We need 200 housings a year for a tabletop sun tracker, used indoors up to 50 °C. It must stand on a 10° slope with its centre of mass 23 mm off the vertical axis and 58 mm up.

Heights are from the table. A 35 x 44 x 5 mm ball bearing sits on the axis, top at 36.8 mm. A servo bracket clamps its outer ring from below, meeting the base at 30.6 mm with M2 screws at radius 25.2 mm (48°, 168°, 288°). A 55 mm turntable turns above, underside at 38.8 mm. A 71 mm floor plate fills 0.4 to 2.8 mm, on M3 screws at radius 31 mm (90°, 210°, 330°). Its edge has three notches for wood-screw bosses, of 5.6 mm radius about points at radius 33.2 mm (0°, 120°, 240°). Moving leads are tied at 90°, 17 mm up. The wall takes a rocker switch (body 8.2 x 13.2 mm, bezel 10 x 15 mm) and a 6 mm cord grip, both for 1.6 mm panels. Users may add three 3 mm wood screws. Knocks put 1.65 N m on the bearing. Round prints are true to 0.2 mm.

The slope needs a foot radius of at least 23 + 58 x tan 10° = 33 mm. I make the foot 77 mm across, and the cone narrows to 60 mm under the turntable.

At 200 a year it is printed, in PETG, which stands 50 °C. It prints upside down on its deck, so the 2 mm walls lean out only 12.6° and need no support. A print good to 0.2 mm cannot seat a bearing, so the seat is bored to 44.02 mm. The bearing goes in from below against a 1.2 mm lip whose 41.2 mm opening touches only the outer ring.

Three columns run down to the floor plate and hold its inserts; one has a slot for the cable tie. Flat seats bring the wall to about 1.6 mm at the switch and the cord grip. The wood screws sit in pockets leaning 15°, so that they open through the sloping wall and a screwdriver reaches them from outside.

CAD program (OpenSCAD, mm):

```openscad
// Base.

$fn = 96;
ROUND_FN = 240;  // the large rounds
EPS = 0.01;

PLAY = 0.2;  // a side, round bought parts in printed pockets
LEAD_IN = 0.4;
INSERT_M2 = [2, 3];  // thread, length; the hole is 1 larger than the thread; their knurl is not drawn
INSERT_M3 = [3, 4];
CLEAR_M3 = 3.4;
FOOT_D = 77;
TOP_D = 60;
CONE_H = 38;
CONE_EDGE = 0.6;
WALL = 2;
DECK = 2.4;
CONE_LEAN = atan((FOOT_D - TOP_D) / 2 / CONE_H);
// slanted pockets for 3 mm wood screws, if the user fixes it to a board
POCKET_D = 6.4;
POCKET_Z = 11;
POCKET_LEAN = 15;
POCKET_SEAT = 6.2;
POCKET_ANGLES = [0, 120, 240];
POCKET_WALL = 1.6;
GROMMET_ANGLE = 150;
GROMMET_Z = 22;
GROMMET_HOLE = 6;
GROMMET_D = 8;
// KCD11 rocker
SWITCH_ANGLE = 180;
SWITCH_Z = 16.5;
SWITCH_BODY = [8.2, 13.2];
SWITCH_BEZEL = [10, 15];
// flat seats for the switch and the grommet
SEAT_SUNK = 0.9;
SEAT_T = 1.6;
COVER_Z = 0.4;
COVER_T = 2.4;
COVER_SCREW_R = 31;
COVER_SCREW_ANGLE = 90;
BOSS_D = 7.6;
COLUMN_R = COVER_SCREW_R - BOSS_D / 2;
BEARING_OD = 44;
BEARING_T = 5;
OUTER_RING_D = 41.2;
SEAT_PLAY = 0.02;
LIP_T = 1.2;
HOUSING_D = 49.2;
BEARING_Z = CONE_H - LIP_T - BEARING_T;
HOUSING_Z = BEARING_Z - LIP_T;
MOUNT_SCREW_R = 25.2;
MOUNT_SCREW_ANGLE = 30;
MOUNT_EAR_D = 6.6;
WAY_ANGLE = 108;
CORE_TURN = WAY_ANGLE - 90;  // turns the bearing housing's ears and insert holes to the servo bracket's screws
TIE_POST_T = 2.2;
COLUMN_TIE_Z = 17;
TIE_SLOT = [3.2, 1.6];

function insert_r(insert) = (insert[0] + 1) / 2;

function cone_r(z) = FOOT_D / 2 - z * tan(CONE_LEAN);

// Three places on a circle
module polar(r, angle) {
    for (k = [0:2])
        rotate(angle + 120 * k) translate([r, 0, 0]) children();
}

// Tangent to the cone, X level and Z outward
module on_wall(angle, z, sunk = 0) {
    rotate(angle)
        translate([cone_r(z), 0, z])
            rotate([90 - CONE_LEAN, 0, 90])
                translate([0, 0, -sunk]) children();
}

// Square to a screw pocket where it opens in the cone's wall, Z up along the screw
module on_pocket(angle) {
    rotate(angle)
        translate([cone_r(POCKET_Z), 0, POCKET_Z])
            rotate([0, POCKET_LEAN, 0]) children();
}

// Hole upward from z = 0, with a lead-in at its mouth
module hole(r, depth) {
    rotate_extrude()
        polygon([
            [0, -EPS],
            [r + LEAD_IN + EPS, -EPS],
            [r, LEAD_IN],
            [r, depth],
            [0, depth]
        ]);
}

module housing_outline() {
    circle(d = HOUSING_D, $fn = ROUND_FN);
    polar(MOUNT_SCREW_R, MOUNT_SCREW_ANGLE) circle(d = MOUNT_EAR_D);
}

module switch_place() {
    on_wall(SWITCH_ANGLE, SWITCH_Z, SEAT_SUNK) children();
}

module grommet_place() {
    on_wall(GROMMET_ANGLE, GROMMET_Z, SEAT_SUNK / 2) children();
}

// The hollow, less the pockets' bosses, the cover's columns and the switch's pad
module room() {
    difference() {
        translate([0, 0, -EPS])
            cylinder(r1 = cone_r(-EPS) - WALL, r2 = cone_r(CONE_H - DECK) - WALL,
                     h = CONE_H - DECK + EPS, $fn = ROUND_FN);
        for (angle = POCKET_ANGLES)
            on_pocket(angle)
                cylinder(r = POCKET_D / 2 + POCKET_WALL, h = 3 * POCKET_Z, center = true);
        translate([0, 0, COVER_Z + COVER_T])
            polar(COVER_SCREW_R + BOSS_D / 2, COVER_SCREW_ANGLE)
                linear_extrude(CONE_H)
                    offset(r = 1) square([2 * BOSS_D - 2, BOSS_D - 2], center = true);
        switch_place()
            translate([0, 0, -SEAT_T])
                linear_extrude(SEAT_T)
                    square([SWITCH_BEZEL[0] + 3, SWITCH_BEZEL[1] + 3], center = true);
    }
}

// A flat takes the place of the round at the bed
module cone_body() {
    edge_r = cone_r(CONE_EDGE) - CONE_EDGE / cos(CONE_LEAN);
    steps = 16;
    rotate_extrude($fn = ROUND_FN)
        polygon(concat(
            [[0, 0]],
            [for (i = [0:steps])
                let (a = -90 + (90 + CONE_LEAN) * i / steps)
                [edge_r + CONE_EDGE * cos(a), CONE_EDGE + CONE_EDGE * sin(a)]],
            [
                [TOP_D / 2 + CONE_EDGE * sin(CONE_LEAN), CONE_H - CONE_EDGE * cos(CONE_LEAN)],
                [TOP_D / 2 - CONE_EDGE, CONE_H],
                [0, CONE_H]
            ]
        ));
}

module screw_pocket() {
    rotate_extrude()
        polygon([
            [0, -POCKET_Z],
            [CLEAR_M3 / 2, -POCKET_Z],
            [CLEAR_M3 / 2, -(POCKET_D - CLEAR_M3) / 2],
            [POCKET_D / 2, 0],
            [POCKET_D / 2, 3 * POCKET_Z],
            [0, 3 * POCKET_Z]
        ]);
}

module base() {
    difference() {
        union() {
            difference() {
                cone_body();
                room();
            }
            // housing of the pan bearing, which goes in from below against the deck's lip
            translate([0, 0, HOUSING_Z])
                linear_extrude(CONE_H - DECK - HOUSING_Z + EPS)
                    rotate(CORE_TURN) housing_outline();
        }
        translate([0, 0, HOUSING_Z]) {
            hole((BEARING_OD + SEAT_PLAY) / 2, BEARING_Z + BEARING_T - HOUSING_Z, $fn = ROUND_FN);
            cylinder(d = OUTER_RING_D, h = CONE_H - HOUSING_Z + EPS, $fn = ROUND_FN);
            polar(MOUNT_SCREW_R, MOUNT_SCREW_ANGLE + CORE_TURN)
                hole(insert_r(INSERT_M2), INSERT_M2[1] + 1.6);
        }
        // slot for the tie that holds the moving leads
        rotate(COVER_SCREW_ANGLE)
            translate([COLUMN_R + TIE_POST_T + TIE_SLOT[1] / 2, 0, COLUMN_TIE_Z])
                cube([TIE_SLOT[1], BOSS_D + 2 * EPS, TIE_SLOT[0]], center = true);
        for (angle = POCKET_ANGLES)
            on_pocket(angle)
                translate([0, 0, -POCKET_SEAT]) screw_pocket();
        translate([0, 0, COVER_Z + COVER_T])
            polar(COVER_SCREW_R, COVER_SCREW_ANGLE)
                hole(insert_r(INSERT_M3), INSERT_M3[1] + 2.5);
        switch_place() {
            linear_extrude(WALL)
                square([SWITCH_BEZEL[0] + 2 * PLAY, SWITCH_BEZEL[1] + 2 * PLAY], center = true);
            translate([0, 0, -2 * WALL])
                linear_extrude(2 * WALL + EPS)
                    square([SWITCH_BODY[0] + 2 * PLAY, SWITCH_BODY[1] + 2 * PLAY], center = true);
        }
        grommet_place() {
            cylinder(r = GROMMET_D / 2 + PLAY, h = WALL);
            translate([0, 0, -2 * WALL])
                cylinder(d = GROMMET_HOLE, h = 2 * WALL + EPS);
            translate([0, 0, -SEAT_T - WALL])
                cylinder(r = GROMMET_D / 2 + PLAY, h = WALL);
        }
    }
}

base();
```
